Base plate of a 60 kg desktop soldering robot: ties the side frames, carries table drives and electrics; indoors, 300 a year. Datum: machine centre, x right, y back, mm.

- Side frames: walls x ±323; M5 threads x ±314, y −250/−80/90/260.
- Panels: inner faces y −279.5 and 290; front one's inside bend ends at y −278, its M4 screws x ±90/±270, y −265.
- Drive stands (±132,−218/281): 5 mm dowel, M5 threads ±46 along x.
- Feet: M6 studs (±280,−235/255), 150 N each.
- Supply (−235,−45): M4 threads, 50×150. Board (−235,185): six M3 pillars, x ±50, y 0/±75.
- M4 screw pairs, centre and span: drivers (236,−125/−80/−35/10) 112, (236,55/90/125) 79; relays (0,60), (−25,140) 58; valve (−20,−130) 40; regulator (52,229.5) 44; terminals (−20,210) 76. Along y: ducts (±135,50) 300; fuses (90,−20) 106.
- Earth screws: M4 (205/235,235).
- Air inlet for a 60 mm fan.

Almost everything in the base screws to this plate, so it should hold threads itself. I take 6 mm aluminium 6061-T6: an M4 thread through it is 1.5 diameters long, and no nuts are needed underneath. The plate fills the space between the side frames and panels, 646 × 568 mm, and weighs about 646 × 568 × 6 × 2.7e-6 = 5.9 kg.

The outline and air slots are laser-cut; threads and small holes are drilled in a jig; then the front dowel holes are reamed and the rear dowel slots milled. Side frames, drive stands and supply are screwed from below through clearance holes. The smaller units are screwed from above into tapped holes. For each drive the plate also has a 5.02 mm dowel hole in front and a dowel slot at the rear (y 281), 5.02 mm wide and 5.6 mm long along y, so that the dowels place the drive and the screws only clamp it. Each drive comes with both stands fixed and its dowels 499 mm apart, and two round holes would forgive at most 0.02 mm of that distance, where drive and jig scatter by a tenth or so. The slot forgives 0.3 mm either way: the front dowel places the drive and the rear one keeps it straight.

Nine slots of 7 × 70 mm near the front let air in. Together they open about 43 cm², more than the 28 cm² of a 60 mm fan's disc, so the inlet does not throttle it.

CAD program (CadQuery, mm):

```python
"""Floor."""

import cadquery as cq

SIDES = (-1, 1)
CLEARANCE = {4: 4.5, 5: 5.5}
DOWEL_FIT = 0.02  # dowels (ISO 2338) stand in reamed holes, so much easy in one piece
DOWEL_SLOT = 0.6  # where one dowel of a pair stands in a slot, this is so much longer than wide
SHEET = 1.5
BASE_HALF = 328
BASE_REAR = 290
FOOT_H = 10
FLOOR_T = 6
FLOOR_TOP = FOOT_H + FLOOR_T
WEB = 5
SILL_W = 18
INNER_HALF = BASE_HALF - WEB
PLINTH_Y = -281
FEET = [(x, y) for x in (-280, 280) for y in (-235, 255)]
SUPPLY_AT, BOARD_AT, VALVE_AT, REGULATOR_AT, STRIP_AT, EARTH_AT = (-235, -45), (-235, 185), (-20, -130), (52, 229.5), (-20, 210), ((235, 235), (205, 235))
RELAYS_AT = ((0, 60), (-25, 140))
FUSES_AT = (90, -20)
FUSE_BLOCK = (96, 36, 30)
BOARD_HOLES = (100, 150)
BOARD_SEATS = [(side * BOARD_HOLES[0] / 2, row * BOARD_HOLES[1] / 2) for side in SIDES for row in (-1, 0, 1)]
DUCT_X = 135
DUCT_Y = 50
DUCT_L = 360
DRIVER_X, BIG_DRIVER_Y, SMALL_DRIVER_Y = 236, (-125, -80, -35, 10), (55, 90, 125)
BIG_DRIVER, SMALL_DRIVER = (118, 34, 76), (86, 20, 55)
TABLE_X = 132
Y_FRONT, Y_REAR = -213, 276
STAND_T = 10


def four(width, height, x=0, y=0):
    """The corners of a rectangle about x, y."""
    return [(x + i * width / 2, y + j * height / 2) for i in SIDES for j in SIDES]


def lug_screws(span, places, along_y=False):
    """Two M4 screws through the lugs of each unit that stands on the floor."""
    if along_y:
        return [(x, y + side * span / 2) for x, y in places for side in SIDES]
    return [(x + side * span / 2, y) for x, y in places for side in SIDES]


FRONT_STAND_Y, REAR_STAND_Y = Y_FRONT - STAND_T / 2, Y_REAR + STAND_T / 2
FLOOR_SCREWS = [(side * (INNER_HALF - SILL_W / 2), y) for side in SIDES for y in (-250, -80, 90, 260)]
PLINTH_SCREWS = [(x, PLINTH_Y + 16) for x in (-270, -90, 90, 270)]
SUPPLY_SCREWS = four(50, 150, *SUPPLY_AT)
STAND_FOOT_SCREWS = [(table * TABLE_X + side * 46, y) for table in SIDES for y in (FRONT_STAND_Y, REAR_STAND_Y) for side in SIDES]

FLOOR_UNITS = {  # the screws of each kind of unit
    "Axis driver": lug_screws(BIG_DRIVER[0] - 6, [(DRIVER_X, y) for y in BIG_DRIVER_Y]),
    "Small driver": lug_screws(SMALL_DRIVER[0] - 7, [(DRIVER_X, y) for y in SMALL_DRIVER_Y]),
    "Wire duct": lug_screws(DUCT_L - 60, [(side * DUCT_X, DUCT_Y) for side in SIDES], along_y=True),
    "Stop relay": lug_screws(58, RELAYS_AT),
    "Fuse block": lug_screws(FUSE_BLOCK[0] + 10, [FUSES_AT], along_y=True),
    "Air valve": lug_screws(40, [VALVE_AT]),
    "Air regulator": lug_screws(44, [REGULATOR_AT]),
    "Terminal strip": lug_screws(76, [STRIP_AT]),
}
TAPPED = [*PLINTH_SCREWS, *EARTH_AT, *(p for points in FLOOR_UNITS.values() for p in points)]

floor_front = PLINTH_Y + 2 * SHEET

result = (
    cq.Workplane("XY", origin=(0, floor_front, FOOT_H))
    .box(2 * INNER_HALF, BASE_REAR - floor_front, FLOOR_T, centered=(True, False, False))
    .faces(">Z")
    .workplane(origin=(0, 0, FLOOR_TOP))
    # air inlet
    .pushPoints([(14 * k, -200) for k in range(-4, 5)])
    .slot2D(70, 7, 90)
    .cutThruAll()
    # clearance holes
    .pushPoints(FLOOR_SCREWS + STAND_FOOT_SCREWS)
    .hole(CLEARANCE[5])
    .pushPoints(SUPPLY_SCREWS)
    .hole(CLEARANCE[4])
    # tapped holes
    .pushPoints(TAPPED)
    .hole(4)
    # reamed holes that go over dowels
    .pushPoints([(side * TABLE_X, FRONT_STAND_Y) for side in SIDES])
    .hole(5 + DOWEL_FIT)
    # slots along y: the rear dowels only keep the drives straight
    .pushPoints([(side * TABLE_X, REAR_STAND_Y) for side in SIDES])
    .slot2D(DOWEL_SLOT + 5 + DOWEL_FIT, 5 + DOWEL_FIT, 90)
    .cutThruAll()
    .pushPoints(FEET)
    .hole(6)
    .pushPoints([(BOARD_AT[0] + x, BOARD_AT[1] + y) for x, y in BOARD_SEATS])
    .hole(3)
)
```
